Close the top of a spray drone's electronics bay (40 a year) and share its arm loads with a floor 45 mm below; datum at body centre, x right, y forward. Beneath are arm clamps 52 mm wide, 325 and 390 mm from motors at (±390, ±390) along lines 29° from x, with M3 screws 21.5 mm either side and 360 N at each outer clamp; M3 posts at (±85, 0), (±85, ±130), (0, ±143), (±76, ±248.5), (±70.3, ±80.2), (±106.9, ±64), (±69.9, ±30.1); and side walls at x ±120 with M3 nuts at x ±113.5, y 0, ±80, ±135, ±185. Above are a mast at (0, 205), with a 12 mm spigot and M3 screws at radius 13, angles 90°, 200°, 340°, an M6 aerial at (62, -240), and a cover sealing outside 156 x 272 mm, through which a 110 x 130 mm board must lift out.

The plate has to tie four arms together and still leave a large opening. I laser-cut it from 1.2 mm 7075 sheet and anodise it black: every feature is a plain hole or edge, so nothing needs machining.

The waist is 240 mm wide, flush with the side walls. At each corner an ear reaches 30 mm either side of the arm's line, which covers the 52 mm clamp with 4 mm to spare. Outside corners have a 6 mm radius.

The hatch is 120 x 256 mm. The board passes with 5 mm on each side, and the edge stays inside the cover's seal. Its corners have a 20 mm radius, so that arm loads flow round them. At the nearest posts 8 mm of metal remains between hatch and hole.

All M3 holes are 3.4 mm, to take up the spread of many posts. The mast's spigot gets 12.4 mm and the aerial 6.4 mm.

The model, in CadQuery:

```python
"""Top plate."""

import math
import cadquery as cq


def sin(degrees):
    return math.sin(math.radians(degrees))


def cos(degrees):
    return math.cos(math.radians(degrees))


def polar(radius, degrees):
    return radius * cos(degrees), radius * sin(degrees)


def both(*points):
    """The points and their mirror images across x = 0."""
    return [(side * x, y) for x, y in points for side in (1, -1)]


CORNERS = [(1, 1), (-1, 1), (-1, -1), (1, -1)]  # front right, front left, rear left, rear right
CLEAR = {2.2: 2.4, 3: 3.4, 3.5: 3.9, 4: 4.5}  # clearance holes
MOTOR_AT, ARM_Z, ARM_ANGLE = 390, 410, 29
PLATE, THIN_PLATE, BAY = 1.5, 1.2, 45
FLOOR_Z = ARM_Z - BAY / 2
BELLY_Z = FLOOR_Z - PLATE
WAIST, WAIST_END, ARM_FREE, EAR, PLATE_CORNER = 120, 195, 315, 30, 6
END_Y = 252
END_SCREW = 76
SIDE_LUG = 6.5
SIDE_SCREWS = (-185, -135, -80, 0, 80, 135, 185)
HATCH = (120, 256)
HATCH_R = 20
POST_D = 7
POSTS = both((85, -130), (85, 0), (85, 130)) + [(0, -143), (0, 143)]
CLAMP_SCREW = 21.5
CLAMP_AT = (325, 390)
SKID_X = 150
SKID_Z = 13
TEE_Y = 210
LEG_LEAN = 25
LEG_TURN = 24
FLANGE_SCREWS = [(23, 20), (23, -20), (-23, 0)]
MAST_Y = 205
MAST_SPIGOT = 12
MAST_SCREWS = [polar(13, angle) for angle in (90, 200, 340)]
AERIAL_AT = (62, -240)
LEG_UP = cq.Vector(-sin(LEG_LEAN) * sin(LEG_TURN), -sin(LEG_LEAN) * cos(LEG_TURN), cos(LEG_LEAN))  # the front right leg


def leg_point(corner, z):
    p = cq.Vector(SKID_X, TEE_Y, SKID_Z) + LEG_UP * ((z - SKID_Z) / LEG_UP.z)
    return corner[0] * p.x, corner[1] * p.y, z


SIDE_HOLES = both(*[(WAIST - SIDE_LUG, y) for y in SIDE_SCREWS])


def flat(place, x, y):
    return place.toWorldCoords((x, y, 0)).toTuple()[:2]


ARMS = [
    cq.Plane((i * MOTOR_AT, j * MOTOR_AT, ARM_Z), (i * cos(ARM_ANGLE), j * sin(ARM_ANGLE), 0), (0, 0, 1))
    for i, j in CORNERS
]
CLAMP_HOLES = [flat(arm, -at, y) for arm in ARMS for at in CLAMP_AT for y in (-CLAMP_SCREW, CLAMP_SCREW)]
HIPS = [
    cq.Plane(leg_point(c, BELLY_Z), (c[0] * sin(LEG_TURN), c[1] * cos(LEG_TURN), 0), (0, 0, 1))
    for c in CORNERS
]
HIP_POSTS = [flat(hip, *p) for hip in HIPS for p in FLANGE_SCREWS]
PANEL_POSTS = [(i * END_SCREW, j * (END_Y - POST_D / 2)) for i, j in CORNERS]
MAST_HOLES = [(x, MAST_Y + y) for x, y in MAST_SCREWS]

quarter = [(WAIST, WAIST_END), flat(ARMS[0], -ARM_FREE, -EAR), flat(ARMS[0], -ARM_FREE, EAR)]
half = quarter + [(-x, y) for x, y in quarter[::-1]]
outline = half + [(-x, -y) for x, y in half]

hatch = cq.Workplane("XY").rect(*HATCH).extrude(THIN_PLATE).edges("|Z").fillet(HATCH_R)

plate = (
    cq.Workplane("XY")
    .polyline(outline)
    .close()
    .extrude(THIN_PLATE)
    .edges("|Z")
    .fillet(PLATE_CORNER)
    .cut(hatch)
)

screws = CLAMP_HOLES + POSTS + PANEL_POSTS + SIDE_HOLES + HIP_POSTS + MAST_HOLES
for points, d in [(screws, CLEAR[3]), ([(0, MAST_Y)], MAST_SPIGOT + 0.4), ([AERIAL_AT], 6.4)]:
    plate = plate.cut(cq.Workplane("XY").pushPoints(points).circle(d / 2).extrude(THIN_PLATE))

result = plate
```
